Design the cutting blade of a small robotic mower that trims a few millimetres of grass at a time, every day.

- It turns at 3,200 rpm, clockwise seen from above, directly on a motor of 0.25 N m.
- That motor must also brake it to a stand within 2 s.
- Hub: a flat face 50 mm across, with a spigot of 15.8 mm that is 3 mm long, and four M5 threads on a 36 mm circle. The blade is fitted from below.
- The cut must be at least 225 mm wide.
- A guard surrounds the blade with an inside radius of 130 mm. Keep 3 mm clear of it.
- The guard's lower edge hangs 4 mm below the blade's underside.
- It meets roots, twigs and small stones, and stays wet for days.
- The owner should be able to have it sharpened.
- 3,000 a year.

The stopping time limits the inertia: 0.25 N m × 2 s / 335 rad/s = 0.0015 kg m². A flat star of 250 mm, 1.9 mm thick, comes to about 0.00115, because its arms narrow to 20 mm at the tips. It stays 5 mm inside the guard.

I cut it by laser from stainless 420, which resists rust and can be hardened. 50 HRC keeps an edge without making the arms brittle when they hit a stone.

Four arms give four cutting edges. Only the outer 55 mm of each leading edge is ground, since the tips do the cutting. The bevel is on top at 25 degrees, so the edge lies at the underside and can be ground again.

Between the arms the corners have a radius of 25 mm, which spreads the bending of a hit. A 16 mm bore centres the blade on the spigot, and four 5.5 mm holes take the screws.

The model, in FreeCAD:

```python
"""Blade."""

import math
import FreeCAD as App
import Part
from FreeCAD import Vector

BLADE_D = 250
BLADE_T = 1.9
BLADE_PCD = 36
BLADE_BORE = 16
BLADE_ROOT, BLADE_TIP, EDGE_FROM, EDGE_ANGLE = 26, 10, 70, 25

UP = Vector(0, 0, 1)


def tan(angle):
    return math.tan(math.radians(angle))


def rotated(point, angle):
    return App.Rotation(UP, angle).multVec(point)


def circled(diameter, count, start=0):
    return [rotated(Vector(diameter / 2, 0, 0), start + k * 360 / count) for k in range(count)]


def turns(corners):
    """Each corner of an outline with its radius, and the directions into and out of it."""
    points = [point for point, _ in corners]
    return [(p, radius, (p - points[k - 1]).normalize(), (points[(k + 1) % len(points)] - p).normalize()) for k, (p, radius) in enumerate(corners)]


def outline(corners):
    bends = []
    for point, radius, into, out in turns(corners):
        if not radius:
            bends.append([point])
            continue
        half = math.acos(min(into.dot(out), 1)) / 2
        reach, inward = radius * math.tan(half), (out - into).normalize()
        centre = point + inward * (radius / math.cos(half))
        bends.append([point - into * reach, centre - inward * radius, point + out * reach])
    edges = []
    for bend, following in zip(bends, bends[1:] + bends[:1]):
        if len(bend) == 3:
            edges.append(Part.Arc(*bend).toShape())
        edges.append(Part.makeLine(bend[-1], following[0]))
    return Part.Face(Part.Wire(edges))


BLADE_SCREWS = circled(BLADE_PCD, 4, 45)
BLADE_REACH = math.sqrt((BLADE_D / 2) ** 2 - BLADE_TIP**2)


def blade_edges():
    """The leading edge of each arm, from where its bevel starts to beyond the tip."""
    root, tip = Vector(BLADE_ROOT, -BLADE_ROOT, 0), Vector(BLADE_REACH, -BLADE_TIP, 0)
    way = (tip - root).normalize()
    return [[rotated(tip + way * along, 90 * k) for along in (EDGE_FROM - BLADE_REACH, 5)] for k in range(4)]


def blade_blank():
    arm = [(BLADE_ROOT, -BLADE_ROOT, 25), (BLADE_REACH, -BLADE_TIP, 0), (BLADE_REACH, BLADE_TIP, 0)]
    corners = [(rotated(Vector(x, y, 0), 90 * k), r) for k in range(4) for x, y, r in arm]
    blank = outline(corners).extrude(Vector(0, 0, BLADE_T))
    holes = [Part.makeCylinder(BLADE_BORE / 2, BLADE_T + 2, Vector(0, 0, -1))]
    holes += [Part.makeCylinder(2.75, BLADE_T + 2, screw - UP) for screw in BLADE_SCREWS]
    return blank.cut(holes)


blade = blade_blank()
for start, end in blade_edges():
    across = UP.cross(end - start).normalize()
    profile = [(-1, -tan(EDGE_ANGLE)), (6, 6 * tan(EDGE_ANGLE)), (-1, 6 * tan(EDGE_ANGLE))]
    points = [start + across * x + UP * z for x, z in profile]
    bevel = Part.Face(Part.makePolygon(points + points[:1])).extrude(end - start)
    blade = blade.cut(bevel)

result = blade.removeSplitter()
Part.show(result)
```
